The post inside a bench robot's column; the arm's carriage climbs its front. Origin: column axis at its foot, x ahead, y left, z up, mm.

- Base: M6 from below at (8.5, ±57.5), (−30, ±38.5); 3 mm pins, 4 proud, at (8.5, ±47).
- Two 15 wide, 400 long rails: backs at x 12, y ±42; ten M3 each, z 32.5 to 392.5.
- Three supports, 59.96 wide, backs at x −32: M5 from behind, y 0 and ±13, z 53.5, 402.5, 462.5.
- Nut housing, y ±25, travels ahead of x −30.5.
- Drive plate, x −36: M3 at y 0 and −17, z 286.5.
- Side covers, y ±64: M3 at x −22, z 5.5, 151, 298, 440; cap legs: (8.5, 485.5), (−21.5, 499.5).
- Front cover, x 14.5: M3 at y ±55, z 437.5, 497.5.
- Arm: 260 N upward and 70 N sideways, both 523 ahead; 37 N m twist.
- 1,000 yearly.

Everything here bolts to one constant section, so I extrude it in 6063-T6 and cut it 507.5 long. At 1,000 a year the die pays.

The section is a channel for the screw between two closed boxes. The arm bends the post with 260 x 0.523 = 136 N m and twists it with 70 x 0.523 = 37. Closed boxes resist that twist far better than an open channel would.

The boxes' thin walls are 2.5. Behind the rails the wall is 7, for the M3 threads. It grows to 12 where the front and side covers' screws go in.

Only what must be true is milled. A shoulder 2.5 high lines up each rail's outer side. Steps 60 apart at the back of the channel leave the supports 0.02 a side, which puts the screw in line with the rails. The pin holes are 3.04, to take up scatter over their 94 spacing.

CAD program (CadQuery, mm):

```python
"""Spine. Its foot lies at z = 72.5 here, so every z is 72.5 more than in the brief."""

import cadquery as cq

PITCH = {2.5: 0.45, 3: 0.5, 4: 0.7, 5: 0.8, 6: 1}
CLEARANCE = {2.5: 2.9, 3: 3.4, 4: 4.5, 5: 5.5, 6: 6.6}
DOWEL, DOWEL_SLIP = (3, 8), 3.04  # a pair of dowels is pressed into one piece; the other's holes are reamed larger, which takes up the scatter of their distance
SEAT_Z = 72.5
FOOT_SCREW_Z = 78
SHELL_SCREW_X, SHELL_SCREW_Z = 22, (223.5, 370.5, 512.5)
HOOD_SCREW_Y = 55
HOOD_SCREW_Z = (510, 570)
SPINE_TOP, SPINE_Y, SPINE_BACK, CHANNEL_BACK, CHANNEL_Y = 580, 64, -36, -32, 32
REGISTER_Y = 30
REGISTER_H = 4
RAIL_X = 12
RAIL_Y = 42
RAIL_Z = 285
RAIL_PITCH = 40
SPINE_FRONT = 14.5
RAIL_W = 15
SIDES = (1, -1)
SPINE_BOLTS = [(x, s * y) for x, y in ((8.5, 57.5), (-30, 38.5)) for s in SIDES]
SPINE_DOWELS = [(8.5, 47), (8.5, -47)]
FOOT_SUPPORT_Z, HEAD_SUPPORT_Z, MOTOR_SHELF_Z = (119, 133), (464, 485), (528, 544)
SUPPORT_SCREW_Y = (-13, 0, 13)
LIFT_DRIVE_Z = 349

# Screw places in the coordinates of the face they enter
SUPPORT_SCREWS = [(z, y) for z in (sum(FOOT_SUPPORT_Z) / 2, HEAD_SUPPORT_Z[0] + 11, MOTOR_SHELF_Z[0] + 7) for y in SUPPORT_SCREW_Y]
DRIVE_PLATE_SCREWS = [(LIFT_DRIVE_Z + 10, y) for y in (0, -17)]
HOOD_SCREWS = [(s * HOOD_SCREW_Y, z) for s in SIDES for z in HOOD_SCREW_Z]
SHELL_SCREWS = [(-SHELL_SCREW_X, z) for z in (FOOT_SCREW_Z, *SHELL_SCREW_Z)]
CAP_LEG_SCREWS = [(8.5, SPINE_TOP - 22), (-21.5, SPINE_TOP - 8)]
SIDE_SCREWS = SHELL_SCREWS + CAP_LEG_SCREWS


def turned(profile, face, points):
    """Revolves a profile of (radius, z) and sets it at the points of a face."""
    tool = cq.Workplane("XZ").polyline(profile).close().revolve(360, (0, 0, 0), (0, 1, 0)).val()
    return face.pushPoints(points).eachpoint(lambda loc: tool.moved(loc), True)


def drill_point(d, depth):
    return (d / 2, -depth), (0, -depth - 0.3 * d)


def tapped(size, depth, face, points, pitches=3):
    """A blind thread, drilled so many pitches deeper."""
    core = size - PITCH[size]
    profile = [(0, 0), (size / 2, 0), (size / 2, -depth), (core / 2, -depth), *drill_point(core, depth + pitches * PITCH[size])]
    return turned(profile, face, points)


def dowel_holes(face, points, d=DOWEL[0]):
    return turned([(0, 0), (d / 2, 0), *drill_point(d, DOWEL[1] / 2 + 0.8)], face, points)


def mirrored(half):
    return [*half, *((x, -y) for x, y in reversed(half) if y)]


SPINE_OUTSIDE = [(SPINE_FRONT, SPINE_Y), (-27, SPINE_Y), (SPINE_BACK, 40)]
SPINE_SECTION = mirrored([(CHANNEL_BACK, REGISTER_Y), (CHANNEL_BACK + REGISTER_H, REGISTER_Y), (CHANNEL_BACK + REGISTER_H, CHANNEL_Y), (RAIL_X, CHANNEL_Y),
                          (RAIL_X, RAIL_Y + RAIL_W / 2), (SPINE_FRONT, RAIL_Y + RAIL_W / 2), *SPINE_OUTSIDE])
SPINE_VOID = [(5, 34.5), (5, 51), (2.5, 53), (2.5, 61.5), (-15.5, 61.5), (-15.5, 54), (-18, 52), (-28.5, 52), (-31, 45), (-26.5, 44.5), (-24, 42), (-24, 34.5)]

foot = cq.Workplane(cq.Plane(origin=(0, 0, SEAT_Z), xDir=(1, 0, 0), normal=(0, 0, -1)))
front = cq.Workplane("YZ", origin=(SPINE_FRONT, 0, 0))
rail_seat = cq.Workplane("YZ", origin=(RAIL_X, 0, RAIL_Z))
back = cq.Workplane("ZY", origin=(SPINE_BACK, 0, 0))
left = cq.Workplane("ZX", origin=(0, SPINE_Y, 0))
right = cq.Workplane("XZ", origin=(0, -SPINE_Y, 0))

spine = (
    cq.Workplane("XY", origin=(0, 0, SEAT_Z))
    .polyline(SPINE_SECTION).close()
    .polyline(SPINE_VOID).close()
    .polyline([(x, -y) for x, y in SPINE_VOID]).close()
    .extrude(SPINE_TOP - SEAT_Z)
)

# Foot
spine = spine.cut(tapped(6, 16, foot, SPINE_BOLTS)).cut(dowel_holes(foot, SPINE_DOWELS, DOWEL_SLIP))

# Rails
spine = spine.cut(rail_seat.rarray(2 * RAIL_Y, RAIL_PITCH, 2, 10).circle(3 / 2).extrude(-7.5))

# Supports, motor shelf and lift drive
spine = (
    spine
    .cut(back.pushPoints(SUPPORT_SCREWS).circle(CLEARANCE[5] / 2).extrude(SPINE_BACK - CHANNEL_BACK))
    .cut(back.pushPoints(DRIVE_PLATE_SCREWS).circle(3 / 2).extrude(SPINE_BACK - CHANNEL_BACK))
)

# Hood, shells and cap
spine = (
    spine
    .cut(tapped(3, 8, front, HOOD_SCREWS))
    .cut(tapped(3, 8, left, [(z, x) for x, z in SIDE_SCREWS]))
    .cut(tapped(3, 8, right, SIDE_SCREWS))
)

result = spine
```
